- Needed: 600 a year, four to a tower, with no money for dies or moulds.
- Job: keep a stack of microplates square while it rises through an upright shaft. Plates are 127.76 × 85.48 mm, ±0.25, and also enter from above, by robot.
- Shaft: side walls 95.25 mm apart, end panels 142 mm apart, one guide in each corner. The panels are 9.5 mm aluminium and can take M3 threads.
- Guided length: from the shaft's rim down to 747 mm below it. The shaft stays clear for 850 mm.
- A cross-shaped platform travels in the shaft. Measured from the corner, it leaves 17.6 mm free along the panel and 22 mm along the wall; its inner corner has a 10 mm radius.
- Between 10 and 40 °C, wiped with detergent and 70% ethanol.

Each corner needs two faces, so the guide is an angle. Its legs are 6.5 mm thick at the plate's end and 4.175 mm at its side. Set 0.1 mm off the side walls, four of them leave 129 × 86.7 mm, about 0.6 mm a side for a nominal plate.

I rout it from 14.29 × 19.05 mm bar in 6061, the panels' own kind of metal. A plastic strip 770 mm long would grow about 1 mm more than its panel over 20 °C.

Both ends are alike. Turned end for end, the same piece fits the opposite-hand corner, so there is one part instead of two.

The ends slope at 30° over almost the whole thickness, to a 0.2 mm tip, so a plate finds no ledge. The side leg starts 13 mm in, beyond the end leg's 10.9 mm slope, and a cutter can run straight across that slope. Four M3 countersunk heads lie 0.3 mm below the face, where plates cannot catch them.

CAD program (OpenSCAD, mm):

```openscad
// Corner guide. An angle of the panels' own metal, so that it grows with them;
// alike at both ends, so that it serves all four corners.
// x runs from the side wall and y from the panel; z = 0 is halfway along,
// and the upper end, z = 385, lies at the shaft's rim.

$fn = 96;

INNER = 95.25;              // between the side walls: 3 3/4 inch flat bar
BAY = 142;
SHAFT_W = 86.7;             // between the guides
SHAFT_L = 129;
GUIDE_W = 14.287;           // 9/16 x 3/4 inch bar
GUIDE_D = 19.05;
GUIDE_L = 770;
GUIDE_X = INNER / 2 - 0.1;
GUIDE_SIDE = GUIDE_X - SHAFT_W / 2;
GUIDE_END = (BAY - SHAFT_L) / 2;
GUIDE_LEAD = 30;            // the lead-ins' angle to the shaft
GUIDE_LAND = 0.2;           // the thickness of their tips
GUIDE_SETBACK = 13;
GUIDE_SCREW_X = 9;
GUIDE_SCREW = 3;            // thread diameter
GUIDE_SCREW_HOLE = 3.4;     // clearance
GUIDE_SUNK = 0.3;
GUIDE_SCREW_Z = [-345, -115, 115, 345];
SUNK_HEAD = 2.24;           // ISO 10642 head over thread diameter
eps = 0.01;

// The length of the slope that takes a leg's whole thickness.
function lead_in(t) = (t - GUIDE_LAND) / tan(GUIDE_LEAD);

// Seen on its edge, lying along x.
module guide_leg(length, t) {
    half = [[length / 2, 0], [length / 2, GUIDE_LAND], [length / 2 - lead_in(t), t]];
    polygon(concat(half, [for (i = [2:-1:0]) [-half[i][0], half[i][1]]]));
}

module side_leg() {
    guide_leg(GUIDE_L - 2 * GUIDE_SETBACK, GUIDE_SIDE);
}

// Clearance hole for a countersunk screw, whose head lies so far below the face.
// Its mouth is at the origin, and z points out of the hole.
module sunk(size, d, depth, below = 0) {
    sink = SUNK_HEAD * size + 2 * below;
    translate([0, 0, -depth - eps])
        cylinder(d = d, h = depth + 2 * eps);
    translate([0, 0, -sink / 2])
        cylinder(r1 = 0, r2 = sink / 2 + eps, h = sink / 2 + eps);
}

module guide() {
    difference() {
        union() {
            rotate([0, 90, 0])
                linear_extrude(GUIDE_W)
                    guide_leg(GUIDE_L, GUIDE_END);
            rotate([-90, -90, 0])
                linear_extrude(GUIDE_D)
                    side_leg();
        }
        for (z = GUIDE_SCREW_Z)
            translate([GUIDE_SCREW_X, GUIDE_END, z])
                rotate([-90, 0, 0])
                    sunk(GUIDE_SCREW, GUIDE_SCREW_HOLE, GUIDE_END, GUIDE_SUNK);
    }
}

guide();
```
